Three cables come up through the hollow axis of a robot joint and twist by up to 175° either way as it turns. Something has to grip them above the circuit board, so that the twist stays in the free length below and never reaches their terminals.

- Cables: 6, 6 and 5 mm across, side by side on the axis at y −7.5, 0 and 7.
- Support: two M3 spacers at (−22, ±61), with their tops level.
- The motor's case begins at x = 17; the joint's cover leaves a radius of 74.
- The board below must stay visible and its terminals reachable from above.
- Cables are fitted with their lugs already on, so they can't be threaded through a closed hole.
- It must not cut or chafe the insulation, and must insulate. 600 a year.

Lugs are wider than their cables, so each cable has to enter from the side. I give each one a keyhole: a round seat 0.2 under the cable's diameter, and a mouth of 0.9 diameter that it snaps through. The tight seat holds the twist, and the narrower mouth keeps the cable in.

The keyholes sit in a bar 12 wide across the axis, open toward −x, away from the motor. At both ends the bar turns back into a short foot with a 3.4 hole for its spacer. The space between the feet is open, which leaves the board in view. The outer edge is an arc of radius 69, 5 mm inside the cover.

Acetal is springy, slides well on insulation and doesn't conduct. The fingers between the keyholes are about 2 mm wide and must bend as a cable snaps in, which should be tried on first samples. A flat 3 mm sheet, laser-cut, needs no tool.

A 6 mm cable is pressed through a 5.4 mouth, so square edges could cut it, or chafe it later as the joint turns. The cut outline therefore has a 0.5 radius at the mouths' outer corners, and a radius of 1 where each mouth widens into its seat. The keyholes' edges are then scraped round to about 0.5 on both faces, before a cable goes in. That leaves 2 of the sheet's 3 mm straight, to grip the cable.

The part in CadQuery (millimetres):

```python
"""Power cable holder."""

import math
import cadquery as cq

TRUNK = dict(d=(6, 6, 5), lanes=(-7.5, 0, 7))
HOLDER_T = 3
HOLDER_RIM = 9
HOLDER_BAR = 12
HOLDER_THROAT = 0.9  # a keyhole's mouth, as a share of its strand's diameter
HOLDER_ROUND, HOLDER_SHOULDER = 0.5, 1  # radii of a keyhole's outer corners and edges, and of the shoulders between its mouth and seat
POWER_BOARD = dict(holes=[(-22, 61), (-22, -61)], harness=TRUNK, holder_r=69, holder_x0=-28)
CLEAR = {3: 3.4}


def keyhole(d, lane):
    seat, throat = d / 2 - 0.1, HOLDER_THROAT * d / 2
    x = -math.sqrt(seat**2 - throat**2)
    return (
        cq.Workplane("XY", origin=(0, lane, 0))
        .moveTo(-HOLDER_RIM, throat)
        .lineTo(x, throat)
        .threePointArc((seat, 0), (x, -throat))
        .lineTo(-HOLDER_RIM, -throat)
        .close()
        .extrude(HOLDER_T)
    )


def cable_holder_plate(b):
    """A frame high over the board. Each strand snaps into a tight keyhole: its joint's twist is spread over the length below, and kept off its plug."""
    window = (
        cq.Workplane("XY")
        .circle(b["holder_r"] - HOLDER_RIM)
        .extrude(HOLDER_T)
        .intersect(cq.Workplane("XY").moveTo(-HOLDER_BAR / 2 - 100, 0).rect(200, 200).extrude(HOLDER_T))
    )
    width = HOLDER_BAR / 2 - b["holder_x0"] + 1
    plate = (
        cq.Workplane("XY")
        .circle(b["holder_r"])
        .extrude(HOLDER_T)
        .intersect(cq.Workplane("XY").moveTo(HOLDER_BAR / 2 - width / 2, 0).rect(width, 200).extrude(HOLDER_T))
        .cut(window)
    )
    for d, lane in zip(b["harness"]["d"], b["harness"]["lanes"]):
        plate = plate.cut(keyhole(d, lane))
    return plate.cut(cq.Workplane("XY").pushPoints(b["holes"]).circle(CLEAR[3] / 2).extrude(HOLDER_T))


def make_cable_holder(board):
    """The keyholes are rounded, so that they neither cut nor chafe a strand; their edges on both faces are scraped after cutting."""
    shoulders = cq.selectors.BoxSelector((-2, -15, -1), (2, 15, HOLDER_T + 1))
    mouths = cq.selectors.BoxSelector((-HOLDER_BAR / 2 - 1, -15, -1), (-2, 15, HOLDER_T + 1))
    return (
        cable_holder_plate(board)
        .edges("|Z")
        .edges(shoulders)
        .fillet(HOLDER_SHOULDER)
        # The mouths' corners and sides; from the sides the round runs on along the seats
        .edges("|X or |Z")
        .edges(mouths)
        .fillet(HOLDER_ROUND)
    )


result = make_cable_holder(POWER_BOARD)
```
